- Job: carry one corner of a drone's control board, so that its gyro is spared knocks and some of the frame's shaking. The board weighs about 4 g with its sockets and rests on four of these.
- Datum: the shoulder of a plastic post, 4.2 mm across. From it a 2.8 mm pin rises 3.9 mm.
- The board is 1.0 mm thick, with a 3.7 mm hole round the pin. Its underside belongs 1.4 to 1.6 mm above the shoulder.
- A canopy foot, 3.8 mm across with a 1.7 mm hole, is screwed down until it stops on the pin. It must keep the part from rattling without clamping the board hard.
- Ribs beside the post leave 5.2 mm of width at the shoulder.
- Fitted to the board by hand, without glue; used indoors at 5 to 35 °C.
- 8,000 a year.

The board has to float between two hard stops, so this is a soft ring with a waist. It is compression moulded in silicone, and 8,000 a year pay for the mould. The halves part along the axis, round a pin that forms the bore.

The 2.8 mm bore fits the post's pin. The waist is 3.7 mm across and 1.0 mm high, so it fills the board's hole and leaves a 0.45 mm wall. Flanges of 4.6 mm overlap the hole by 0.45 mm all round. Their outer ends taper to 4.4 mm and are rounded by 0.3 mm, to help the ring through the hole.

It stands 4.3 mm high when free, and the foot stops at 3.9 mm. The 0.4 mm squeeze is an eighth of the 3.3 mm of rubber above and below the board: enough to stop rattle, yet still soft. Such a small ring won't filter the rotors' own tones; that is left to the firmware.

CAD program (FreeCAD, mm):

```python
"""Damper. From the post's shoulder up; drawn at its free height, so the canopy's foot squeezes it."""

import FreeCAD as App
import Part
from FreeCAD import Vector

BOARD_Z, BOARD_T = 12.4, 1
BOARD_TOP = BOARD_Z + BOARD_T
FOOT_Z = 14.7
POST_TOP = 10.8
PIN_D = 2.8
BOARD_HOLE = 3.7
DAMPER_D, DAMPER_SQUEEZE = 4.6, 0.4  # the canopy's foot stops on the pin with the rubber squeezed by an eighth; notch filters in the firmware take out the rotors' own tones

low, high, top = BOARD_Z - POST_TOP, BOARD_TOP - POST_TOP, FOOT_Z - POST_TOP + DAMPER_SQUEEZE
end_r = DAMPER_D / 2 - 0.1

lower = Part.makeCone(end_r, DAMPER_D / 2, low)
neck = Part.makeCylinder(BOARD_HOLE / 2, high - low, Vector(0, 0, low))
upper = Part.makeCone(DAMPER_D / 2, end_r, top - high, Vector(0, 0, high))
damper = lower.fuse(neck).fuse(upper).removeSplitter()

rims = [e for e in damper.Edges if isinstance(e.Curve, Part.Circle) and abs(e.Curve.Radius - end_r) < 0.01]
damper = damper.makeFillet(0.3, rims)
damper = damper.cut(Part.makeCylinder(PIN_D / 2, top + 2, Vector(0, 0, -1)))

result = damper
Part.show(result)
```
